This cone works the twist lock of a telescopic pole: pulled down, it spreads a slit ring against the outer tube; lifted, it frees it.

Datum: the face from which a fixed M6 screw rises 24 mm. A nut on that face fills the first 3 mm. The cone travels on the screw by a bought thin M6 nut, 10 mm across flats and 3 mm high, which must drive it both ways.

The ring's bore has a radius of 6.3 mm at the datum and opens with a 12 degree half-angle up to 18 mm. Its slit leaves at least 3.5 mm from 6 mm upward, and the cone must turn with the ring. A stop nut, 11.5 mm over its corners, has its underside at 15.5 mm; tight to stop is 3 mm of travel. Leave room to draw further down as things wear.

The tube's bore is 23.8 mm. A bead narrowing it to 21.8 mm must meet the cone when the pole is pushed in, with up to 150 N. Yearly: 30,000.

Acetal slides well on nylon and holds a thread insert's load, and moulding forms every feature here but the nut's lip in one shot.

The outside follows the ring's bore at 12 degrees, from 6 to 21 mm above the datum. That leaves 3 mm below it and 3 mm above the ring for wear. Since tan 12° is 0.21, the cone does not jam in the ring at any friction lower than that.

The thin nut sits in a tight hexagon, 9.92 mm across flats, on a 2.5 mm floor. A 1 mm lip, staked hot over it, lets the nut lift the cone as well as pull it down. Above the lip the cone is hollow, over 14 mm wide, so the stop nut sits inside it and the lock stays short.

A 2 mm fin out to 11 mm radius stands in the slit and makes the cone turn with the ring. The rim is 23.2 mm across and 2 mm high, and meets the bead. A flat 0.7 mm deep keeps the gate's stub off the tube.

The model, in CadQuery:

```python
"""Lock cone. Its nut draws it down into the slit ring, and lifts it by a lip; its fin stands in the ring's slit, so that both turn together."""

import math
import cadquery as cq

DRAFT = 0.6
NUT_AF = 10
THIN_NUT_H = 3
STOP_D = 23.2
LOCK_HOLE = 6.4
WEDGE, WEDGE_R = 12, 6.3  # half the cone's angle, and its radius at the datum, z = 0
CONE_FROM, CONE_TO, CONE_WALL, CONE_FLOOR, CONE_RIM_H, FIN_T, FIN_R = 6, 23, 1.8, 2.5, 2, 2, 11
LIP_D, LIP_T, STAKE_H = 8.4, 1, 1.5  # the lip over the cone's nut, and the rim that it is staked from
GATE_SINK = 0.7  # a flat on the cone's rim keeps the gate's stub off the outer tube
CONE_FLAT = STOP_D / 2 - GATE_SINK


def turned(*corners):
    """A solid of revolution about z, from its corners (radius, z)."""
    return cq.Workplane("XZ").polyline(corners).close().revolve(360, (0, 0, 0), (0, 1, 0))


def core(d, start, end, draft=DRAFT):
    """A drafted bore along z that is d across at its start and widens toward its end."""
    return turned((0, start), (d / 2, start), (d / 2 + abs(end - start) * math.tan(math.radians(draft)), end), (0, end))


def hexagon(af, start, end, corner=0.3):
    """A drafted hexagon along z, flats toward x, that is af across at its start and widens toward its end."""
    r = af / 2 / math.cos(math.radians(30))
    corners = [(r * math.cos(math.radians(a)), r * math.sin(math.radians(a))) for a in range(30, 390, 60)]
    section = cq.Sketch().polygon(corners + corners[:1]).vertices().fillet(corner)
    return cq.Workplane("XY", origin=(0, 0, start)).placeSketch(section).extrude(end - start, taper=-DRAFT)


def wedge(z):
    """The radius of the cone at a height above the datum."""
    return WEDGE_R + z * math.tan(math.radians(WEDGE))


def cone_core(staked=True):
    floor = CONE_FROM + CONE_FLOOR
    top = floor + THIN_NUT_H
    rim = top + (LIP_T if staked else STAKE_H)
    return (
        core(LOCK_HOLE, CONE_FROM, floor)
        .union(hexagon(NUT_AF - 0.08, floor, top if staked else rim, 0.05))
        .union(core(LIP_D, top, rim))
        .union(core(2 * (wedge(rim) - CONE_WALL), rim, CONE_TO, WEDGE))
    )


staked = True

rim = CONE_TO - CONE_RIM_H
cone = core(2 * wedge(CONE_FROM), CONE_FROM, rim, WEDGE).union(
    cq.Workplane("XY", origin=(0, 0, rim)).circle(STOP_D / 2).extrude(CONE_RIM_H)
)

# the gate's flat
cone = cone.cut(cq.Workplane("YZ", origin=(-CONE_FLAT, 0, 0)).rect(STOP_D, 3 * CONE_TO).extrude(-STOP_D))

# the fin, drafted toward the cone's lower end
fin_draft = (rim - CONE_FROM) * math.tan(math.radians(DRAFT))
fin = (
    cq.Workplane("XY", origin=(FIN_R / 2, 0, rim))
    .rect(FIN_R, FIN_T)
    .workplane(offset=CONE_FROM - rim)
    .rect(FIN_R - 2 * fin_draft, FIN_T - 2 * fin_draft)
    .loft(ruled=True)
)

result = cone.union(fin).cut(cone_core(staked))
```
